Each side of a tracked robot needs a frame member that holds five track wheels and joins two decks. The robot weighs up to 3.2 kg.

Datum: x rearward, z up from the floor.
- M8 axles at (-115.5, 19.2), (-38.5, 19.2) and (38.5, 19.2).
- Two more M8 axles adjust by 4 mm along x to set the track: idler, x -147 to -143 at z 54; rear wheel, x 111.5 to 115.5 at z 19.2.
- Deck screws, M3: x -14 and 61, at z 41 and 74.
- One wheel may carry 16 N, 13 mm outboard. The idler may take 32 N from the track.
- The track's inner face runs straight between 12 mm radius circles round the idler, first and last wheels, and a 25.6 mm circle round (55, 114). Stay inside it.
- Within 21 mm of (55, 107), leave the motor's face open from outside.

Quantity: 2,000 a year, left and right together.

Everything this member joins lies in one plane, so a flat 2 mm plate of 5052 will do. With no bends, the same blank turned over serves the other side.

The lower outline follows the wheels at a radius of 9.5 mm. That leaves 2.5 mm to the track at the first wheel, at least 0.5 mm at the two adjustable ones, and 5.3 mm of metal round an 8.4 mm axle hole. The idler and rear axles get slots of the same width with 4 mm of travel.

The top edge rises straight from the idler toward (13, 116), under the track's upper run. From there an arc scoops down to z 80 at x 62, which passes over 25 mm from the motor's centre and leaves its screws open to a key. The idler's 32 N, 13 mm out, gives only 0.4 N m, so no edge flange is needed. The plate is laser-cut, deburred and anodised black.

CAD program (FreeCAD, mm):

```python
"""Side plate. A flat wedge, the same on both sides; x and y are the product's x and z."""

import FreeCAD as App
import Part
from FreeCAD import Vector
from math import acos, atan2, cos, degrees, dist, radians, sin

SHEET = 2
M3_CLEAR = 3.4
KNUCKLE_R = 2.2
RIB_H = 5
WHEEL_D = 24
AXLE_HOLE = 8.4
WHEEL_STEP = 77
WHEEL_Z = WHEEL_D / 2 + KNUCKLE_R + RIB_H
ROAD_WHEELS = [((k - 1.5) * WHEEL_STEP, WHEEL_Z) for k in range(4)]
IDLER = (-145, 54)
AXLE_TRAVEL = 4
SIDE_EDGE, SIDE_CORNER_R = 9.5, 3
SIDE_PEAK, SCOOP_MID, SCOOP_END, SIDE_REAR_X = (13, 116), (30, 92), (62, 80), 93
DECK_Z, LOWER_Z = 82, 33
FLANGE_HOLE = 8
FRAME_SCREW_X = (-14, 61)
FRAME_SCREW_Z = (LOWER_Z + FLANGE_HOLE, DECK_Z - FLANGE_HOLE)


def polar(r, angle, about=(0, 0)):
    return about[0] + r * cos(radians(angle)), about[1] + r * sin(radians(angle))


def line(a, b):
    return Part.LineSegment(Vector(*a, 0), Vector(*b, 0)).toShape()


def arc(a, mid, b):
    return Part.Arc(Vector(*a, 0), Vector(*mid, 0), Vector(*b, 0)).toShape()


def discs(places, d):
    """Round holes of one size, as a list of cylinders."""
    return [Part.makeCylinder(d / 2, SHEET + 2, Vector(x, y, -1)) for x, y in places]


def slot(place, travel, d):
    """A slot along x, with its middle at place."""
    x, y = place
    h, r = travel / 2, d / 2
    outline = Part.Wire([
        line((x - h, y - r), (x + h, y - r)),
        arc((x + h, y - r), (x + h + r, y), (x + h, y + r)),
        line((x + h, y + r), (x - h, y + r)),
        arc((x - h, y + r), (x - h - r, y), (x - h, y - r)),
    ])
    outline.translate(Vector(0, 0, -1))
    return Part.Face(outline).extrude(Vector(0, 0, SHEET + 2))


def tangent(a, ra, b, rb):
    """The line that touches two circles on the right of the way from a to b; a radius may be 0."""
    out = degrees(atan2(b[1] - a[1], b[0] - a[0]) - acos((ra - rb) / dist(a, b)))
    return polar(ra, out, a), polar(rb, out, b)


def round_end(a, b, centre):
    """The short arc of the side's edge from a to b about centre."""
    out = degrees(atan2((a[1] + b[1]) / 2 - centre[1], (a[0] + b[0]) / 2 - centre[0]))
    return arc(a, polar(SIDE_EDGE, out, centre), b)


front, rear, shoulder = ROAD_WHEELS[0], (ROAD_WHEELS[-1][0] - AXLE_TRAVEL / 2, WHEEL_Z), (SIDE_REAR_X, SCOOP_END[1])
top, chin = tangent(SIDE_PEAK, 0, IDLER, SIDE_EDGE), tangent(IDLER, SIDE_EDGE, front, SIDE_EDGE)
sole, back = tangent(front, SIDE_EDGE, rear, SIDE_EDGE), tangent(rear, SIDE_EDGE, shoulder, 0)

profile = Part.Wire([
    line(*top),
    round_end(top[1], chin[0], IDLER),
    line(*chin),
    round_end(chin[1], sole[0], front),
    line(*sole),
    round_end(sole[1], back[0], rear),
    line(*back),
    line(shoulder, SCOOP_END),
    arc(SCOOP_END, SCOOP_MID, SIDE_PEAK),
])
plate = Part.Face(profile).extrude(Vector(0, 0, SHEET))

corners = [Vector(*c, SHEET / 2) for c in (SIDE_PEAK, shoulder)]
plate = plate.makeFillet(
    SIDE_CORNER_R,
    [e for e in plate.Edges if any(e.CenterOfMass.distanceToPoint(c) < 0.01 for c in corners)],
)

holes = discs(ROAD_WHEELS[:-1], AXLE_HOLE)
holes += [slot(place, AXLE_TRAVEL, AXLE_HOLE) for place in (IDLER, rear)]
holes += discs([(x, z) for x in FRAME_SCREW_X for z in FRAME_SCREW_Z], M3_CLEAR)

result = plate.cut(holes)
Part.show(result)
```
